Behind the child on our ride-on toy stands a low backrest. A child learning to walk also holds it to push the toy along, so it needs a good grip for both hands.

It stands across a seat board that is 170 mm wide and 18 mm thick. From the middle of its foot, two 6 x 70 mm countersunk wood screws come up through the seat, 55 mm to either side. The load is 150 N rearward, 74 mm above the seat. The whole toy has to stay under 500 mm, and the seat's top is at 326 mm. Openings must not trap fingers: over 12 mm wide if a finger can go in.

It is for indoor use, with bare hands and the odd bumped chin. We need 400 a year.

Two hands side by side call for a slot rather than a hole: 88 x 25 mm, centred 49 mm up, well over the 12 mm finger limit. Above it remains a 28.5 mm bar to hold.

The board is 18 mm plywood, routed and painted, 160 mm wide at the foot and 90 mm high. The toy comes to 416 mm.

The screws set the slot's width. They run up beside it in 4.5 mm pilots, 54 mm deep, with nearly 9 mm of wood between pilot and slot.

Under 150 N the board pivots on the rear edge of its foot, only 9 mm from the screws: 150 × 74 / 9 = 1,230 N, or about 620 N each. That is why the screws are long, with 52 mm of thread in the edge.

All edges have a 3 mm round-over except at the foot, which stays flat on the seat.

The part in CadQuery (millimetres):

```python
"""Backrest, lying on its front face: Y runs up from the seat, Z from front to rear, and the origin is the middle of the foot's front edge."""

import math

import cadquery as cq

BOARD = 18  # thickness of seat and backrest
ROUND_OVER = 3  # all edges but the foot's
BACK_W = 160
BACK_H = 90
BACK_TAPER = 9
BACK_CORNER_R = 20
SLOT_W, SLOT_H, SLOT_R, SLOT_UP = 88, 25, 10, 49
BACK_SCREW_PITCH = 110
LONG_SCREW_L = 70
PILOT_D = 4.5
PILOT_PAST = 2
SIDES = (-1, 1)
FOOT_PILOT = LONG_SCREW_L - BOARD + PILOT_PAST


def upright(width, height, taper, corner_r):
    """A tapered board with a flat foot and round top corners."""
    foot = width / 2
    top = foot - height * math.tan(math.radians(taper))
    return (
        cq.Workplane("XY")
        .polyline([(-foot, 0), (foot, 0), (top, height), (-top, height)])
        .close()
        .extrude(BOARD)
        .edges("|Z")
        .edges(">Y")
        .fillet(corner_r)
    )


slot = (
    cq.Workplane("XY", origin=(0, SLOT_UP, 0))
    .rect(SLOT_W, SLOT_H)
    .extrude(BOARD)
    .edges("|Z")
    .fillet(SLOT_R)
)

backrest = upright(BACK_W, BACK_H, BACK_TAPER, BACK_CORNER_R).cut(slot)

# The edges round both faces of the board, except at the foot
backrest = backrest.faces("|Z").edges("not <Y").fillet(ROUND_OVER)

foot_pilots = (
    cq.Workplane("XZ", origin=(0, 0, BOARD / 2))
    .pushPoints([(side * BACK_SCREW_PITCH / 2, 0) for side in SIDES])
    .circle(PILOT_D / 2)
    .extrude(-FOOT_PILOT)
)

result = backrest.cut(foot_pilots)
```
